Air and signals for a robot's gripper leave the forearm through its underside. This part closes the opening there and carries the outlets.

From the middle of the opening, x toward the wrist:
- Opening 76 × 46 mm, corner radius 8 mm, in a flat seat of 100 × 66 mm. A step 6 mm wide and 1.4 mm deep round it holds a 2 mm gasket.
- M4 threads at (±43.5, ±26.5).
- Three fittings, two for 4 mm hose and one 8-pole socket. Each has an M10 × 1 shank, a 12 mm round head and 12 mm of length behind the head.
- A motor lies 27 mm inside the seat's plane.
- When the arm folds, the upper arm passes 28 mm outside that plane. Hoses and plug must survive this.
- Washed daily, IP67.
- 400 a year.

Fittings that point straight out would have about 24 mm for head, plug and hose bend before the upper arm strikes them. I turn them toward the wrist, only 15° off the plate's surface, side by side at 13 mm pitch.

The threads then run almost along the plate and need depth. The half toward the elbow is 8.5 mm thick, and a boss reaches 9.5 mm into the opening. It is 43 mm wide, so it clears the opening's sides by 1.5 mm. In front of each thread a 12.5 mm trough makes room for head and plug. The boss keeps about 4.5 mm of metal under the deepest part of the troughs, so the wall stays whole.

The rest of the plate is 4 mm thick and bears directly on the seat. The two rear screws are sunk to the same 4 mm, so all four are alike.

Sloping threads and troughs need milling anyway, so it is cut from a block of 6061 and painted.

The part in CadQuery (millimetres):

```python
"""Hand plate."""

import math
import cadquery as cq

LEFT, RIGHT = 1, -1
SIDES = (LEFT, RIGHT)
CLEAR = {3: 3.4, 4: 4.5, 5: 5.5, 6: 6.6, 8: 9}
HAND_PLATE = (100, 66)
HAND_PLATE_T = 4
HAND_BLOCK, HAND_STEP, OUTLET_SLOPE, OUTLET_PITCH = 8.5, -4, 15, 13  # the outlets look toward the wrist, so plug and hoses clear the upper arm with the elbow folded
HAND_BOSS = (-13, 29, 43, 9.5)  # behind the outlets: from, to, width, height
AIR_OUTLETS = [(0, OUTLET_PITCH), (0, -OUTLET_PITCH)]
HAND_SOCKET = (0, 0)
UNION_LENGTH = 12
UNION_D = 12


def both(*points):
    """Points and their images across the x axis."""
    return [(x, side * y) for x, y in points for side in (SIDES if y else (1,))]


def corners(length, width):
    return both((length / 2, width / 2), (-length / 2, width / 2))


tilt = math.radians(90 - OUTLET_SLOPE)
OUTLET_FACE = cq.Plane(
    origin=(HAND_STEP, 0, 1),
    xDir=(math.cos(tilt), 0, -math.sin(tilt)),
    normal=(math.sin(tilt), 0, math.cos(tilt)),
)
HAND_SCREWS = corners(HAND_PLATE[0] - 13, HAND_PLATE[1] - 13)

(length, width), (start, end, across, high) = HAND_PLATE, HAND_BOSS
outlets = [*AIR_OUTLETS, HAND_SOCKET]

part = cq.Workplane("XY").rect(length, width).extrude(HAND_BLOCK).edges("|Z").fillet(6)

# step
front = length / 2 + 2 - HAND_STEP
part = part.cut(
    cq.Workplane("XY", origin=(HAND_STEP + front / 2, 0, HAND_PLATE_T))
    .rect(front, width + 4)
    .extrude(HAND_BLOCK - HAND_PLATE_T + 0.5)
)

# boss standing on the joint face
part = part.union(
    cq.Workplane("XY").center((start + end) / 2, 0).rect(end - start, across).extrude(-high)
    .union(
        cq.Workplane("XY").center((start + end) / 2, 0).rect(end - start, across).extrude(HAND_PLATE_T / 2)
    )
)

# screw seats
part = part.cut(
    cq.Workplane("XY", origin=(0, 0, HAND_PLATE_T))
    .pushPoints(HAND_SCREWS[2:])
    .circle(8.5 / 2)
    .extrude(HAND_BLOCK - HAND_PLATE_T)
)

# screws
part = part.cut(
    cq.Workplane("XY").pushPoints(HAND_SCREWS).circle(CLEAR[4] / 2).extrude(HAND_PLATE_T)
)

# room behind the outlets
for x in (5, 13):
    part = part.cut(
        cq.Workplane("XY").center(start - x, 0).slot2D(across, 10, 90).extrude(HAND_BLOCK - 4)
    )

# troughs for plug and hoses
part = part.cut(
    cq.Workplane(OUTLET_FACE).pushPoints(outlets).circle((UNION_D + 0.5) / 2).extrude(38)
)

# air outlets and hand socket
part = part.cut(
    cq.Workplane(OUTLET_FACE).pushPoints(outlets).circle(10 / 2).extrude(-UNION_LENGTH)
)

result = part
```
